A soldering head carries its own spool of wire above the feeder. Design the arm that holds the spool's spindle.

Positions are from the wire at the drive wheel: x across, y back, z up along the wire.
- Feeder housing: flat side at x = −31, from z = 88 to 117, with M4 threads at y = 25, z = 95 and 108.
- Spindle: 15 mm across, end face at x = −22, on the axis y = 23, z = 218. It points to +x and is tapped M6 in its end.
- Spool and spindle: 0.6 kg, centred 66 mm along the spindle.
- A cable plug stands at x = −30 to 3, with its shoulder at z = 154. Its left thumb screw, 7 mm across at x = −26, reaches z = 176 and is turned by hand.
- The head's mount limits the arm at x = −58.

The feeder leans by up to 77° and is stopped sharply at every stroke. Quantity: 60 yearly.

A straight arm would leave no room for fingers at the thumb screw. This one bows out to x = −51 beside it, leaving at least 16 mm, then returns to the spindle at x = −22.

It is a band about 6 mm thick and 20 mm wide, with 6 mm radii at its bends. The weakest section is at the upper M4 hole, where 15.5 mm of width remain. There, at the worst lean, 6 N × 0.13 m = 0.8 N m gives about 9 MPa. A hard stop acts along the wire, with a lever of 78 mm: ten times the weight gives 60 N × 0.078 m = 4.7 N m, or 50 MPa, and about double at the hole's edge. It comes at every stroke, so fatigue decides. Only the upper stop bends this section, since at the lower one the housing backs the arm, so the stress at the hole's edge swings between 0 and 100 MPa, or by ±50 MPa about a mean of 50. 6061-T6 bears about ±95 MPa about a mean of zero, and ±80 MPa about this one. The bow is as near its limit, since both stops bend it, with a lever of 98 mm: 60 N × 0.098 m = 5.9 N m gives ±49 MPa over the full width and about ±60 MPa inside the bend, against ±95 MPa.

All three screws enter from the outside: two M4 into the housing and one M6 into the spindle, through plain 4.5 and 6.6 mm holes.

The curve lies in one plane, so it is milled from flat bar in two set-ups. Bending sheet would need a springback trial for each of five bends. The cross holes are drilled in a jig, and the arm is anodised.

CAD program (build123d, mm):

```python
"""Spool arm."""

from build123d import *

CLEAR = {2: 2.4, 2.5: 2.9, 3: 3.4, 4: 4.5, 5: 5.5, 6: 6.6}
NOTCH_X = -31
NOTCH_Z = 88
ARM_T, ARM_Y = 6, (13, 33)
ARM_LINE = [(NOTCH_X, NOTCH_Z + 1), (NOTCH_X, 121), (-49, 141), (-51, 166), (-40, 192), (-22, 205), (-22, 228)]  # its inner face
ARM_SCREWS = [(25, 95), (25, 108)]
SPINDLE_AT = (ARM_LINE[-1][0], 23, 218)
DOWN = (Align.CENTER, Align.CENTER, Align.MAX)
SIDES = {"+X": (0, 90, 0), "-X": (0, -90, 0), "+Y": (-90, 0, 0), "-Y": (90, 0, 0), "+Z": (0, 0, 0), "-Z": (180, 0, 0)}


def on(side, level, points):
    """Places on the face that looks toward side; a point gives the other two coordinates, in the order x, y, z."""
    axis = "XYZ".index(side[1])
    return [Location((*p[:axis], level, *p[axis:]), SIDES[side]) for p in points]


def across(y):
    """The sketch plane of a plate that stands at y: the sketch shows x and z, and the plate grows toward the front."""
    return Plane.XZ.offset(-y)


def corners(sketch, *points):
    """The sketch's corners nearest to these points."""
    return [sketch.vertices().sort_by_distance((*p, 0))[0] for p in points]


def drilled(places, d, depth):
    with Locations(*places):
        Cylinder(d / 2, depth, align=DOWN, mode=Mode.SUBTRACT)


outer = [(x - ARM_T, z + dz) for (x, z), dz in zip(ARM_LINE, (0, -2.3, -2.5, 1, 3.8, 3, 0))]
with BuildPart() as arm:
    with BuildSketch(across(ARM_Y[1])) as side:
        Polygon(*ARM_LINE, *outer[::-1], align=None)
        fillet(corners(side, *ARM_LINE[1:-1], *outer[1:-1]), 6)
    extrude(amount=ARM_Y[1] - ARM_Y[0])
    drilled(on("+X", NOTCH_X, ARM_SCREWS), CLEAR[4], ARM_T)
    drilled(on("+X", SPINDLE_AT[0], [SPINDLE_AT[1:]]), CLEAR[6], ARM_T)

result = arm.part
```
